We need the rod that links a crank at a robot's shoulder to the tail of its forearm. Pivots are 1,220 mm apart. It pulls with 62 kN when holding the load at full reach and 128 kN at the drive's peak.

Each end turns on two tapered bearings, 100 mm outside and 23 mm wide, with cups backing on shoulders 3 mm either side of the rod's mid-plane. Outside them go a 100 x 10 mm seal on the lever's side and a cover with a 100 mm spigot on the other. The levers' faces lie 47 mm from the mid-plane, the crank on one side and the tail on the other.

Two hubs come close, both on the same side of the line between pivots. One has 165 mm radius, centred 387 mm from the crank pivot and 137 mm off the line; the other 150 mm, at 841 and 157 mm. Between the hubs, the robot's lower arm comes within 78 mm of either pivot on that same side. When the robot leans right back, the rod also crosses the screw heads of the balancer's pivot, about 370 mm from the crank pivot and 150 mm off the line, away from the hubs. They stand 37.7 mm from the mid-plane on the tail's side. Dusty air; 200 a year.

The first hub reaches 28 mm past the line between the pivots, so no straight rod can pass. This one bows away from the hubs and clears the nearer by about 30 mm. Its side, 34 mm from the mid-plane, passes the balancer's screws by only 3.7 mm, so the shank can't grow wider there. That side is left as cast, so the gap must be measured on the first robot.

The bow costs bending. At the top of the bow the section's centre lies about 142 mm off the line, and the shank there is 68 mm wide and 98 mm deep. Holding gives 62,000 x 142 / 108,800 = 81 MPa plus 9 MPa of pull; the drive's peak gives about 186 MPa in all. Ductile iron this thick yields at about 290 MPa.

A sand casting gives the curve and both eyes at once. The shank is solid, so only the eyes need cores.

Each eye is 132 mm across and 84 mm long, which leaves 5 mm to the lever and 12 mm to the lower arm. Seats 39 mm deep enter from both sides and leave a 6 mm rib between the cups; the rest of their depth takes seal and cover. Two small holes near the ends locate the casting for machining.

CAD program (FreeCAD, mm):

```python
"""Drive rod."""

import math

import FreeCAD as App
import Part
from FreeCAD import Vector

LOWER_ARM = 1220
DRAFT = 1.2
STOCK = 4
LEAD_IN = 1
TIGHT = 0.04
BEARING_OUTSIDE = 100  # 32013, for the drive rod's 62 kN at full reach, 128 kN at the drive's peak
EYE = 84
SEAT = 39
EYE_DIAMETER = 132
WIDE = 68
SHANK = [(20, -50, 8), (400, 76, 700), (770, 100, 600), (1200, -50, 8), (1215, 40, 8), (780, 200, 700), (380, 172, 800), (5, 40, 8)]
DRIVE_PORTS = [(95, 24), (LOWER_ARM - 95, 26)]  # fixture holes


def polar(r, angle, at):
    return at[0] + r * math.cos(math.radians(angle)), at[1] + r * math.sin(math.radians(angle))


def bearing_to(a, b):
    return math.degrees(math.atan2(b[1] - a[1], b[0] - a[0]))


def outline(corners, z, inset=0):
    """A wire at z, anticlockwise through corners (x, y, fillet), drawn in by inset."""
    ways = [bearing_to(a, b) for a, b in zip(corners, corners[1:] + corners[:1])]
    arcs = []
    for k, corner in enumerate(corners):
        come = ways[k - 1]
        turn = (ways[k] - come + 180) % 360 - 180
        r = math.copysign(corner[2], turn)
        centre = polar(r / math.cos(math.radians(turn / 2)), come + turn / 2 + 90, corner)
        arcs.append([Vector(*polar(r - inset, come - 90 + turn * part, centre), z) for part in (0, 0.5, 1)])
    edges = []
    for arc, following in zip(arcs, arcs[1:] + arcs[:1]):
        edges.append(Part.Arc(*arc).toShape())
        edges.append(Part.LineSegment(arc[2], following[0]).toShape())
    return Part.Wire(edges)


def slab(corners, height, edge):
    """An outline that is widest at z = 0 and drafted toward both ends, where its edges are rounded."""
    draft = math.tan(math.radians(DRAFT))
    rims = [outline(corners, z, abs(z) * draft) for z in (-height / 2, 0, height / 2)]
    piece = Part.makeLoft(rims, True, True)
    ends = [e for e in piece.Edges if abs(abs(e.CenterOfMass.z) - height / 2) < 1e-4]
    return piece.makeFillet(edge, ends)


eyes = [Vector(0, 0, 0), Vector(LOWER_ARM, 0, 0)]
sides = [Vector(0, 0, 1), Vector(0, 0, -1)]

# The eyes taper by 3 over their cast height and are faced to EYE
face_diameter = EYE_DIAMETER - 3 * (EYE / 2) / (EYE / 2 + STOCK)
skin = slab(SHANK, WIDE, 4).multiFuse(
    [Part.makeCone(EYE_DIAMETER / 2, face_diameter / 2, EYE / 2, at, side) for at in eyes for side in sides]
).removeSplitter()

# Drafted cores, then the bearing seats with their lead-ins
core = (BEARING_OUTSIDE - 13) / 2
core_root = core + 95 * math.tan(math.radians(DRAFT))
bore = (BEARING_OUTSIDE - TIGHT) / 2
cuts = []
for at in eyes:
    for side in sides:
        cuts.append(Part.makeCone(core_root, core, 95, at, side))
        cuts.append(Part.makeCylinder(bore, SEAT, at + side * (EYE / 2 - SEAT), side))
        cuts.append(Part.makeCone(bore, bore + LEAD_IN, LEAD_IN, at + side * (EYE / 2 - LEAD_IN), side))

for x, y in DRIVE_PORTS:
    cuts.append(Part.makeCylinder(6.6 / 2, WIDE + 2, Vector(x, y, -WIDE / 2 - 1)))

result = skin
for tool in cuts:
    result = result.cut(tool)
result = result.removeSplitter()
Part.show(result)
```
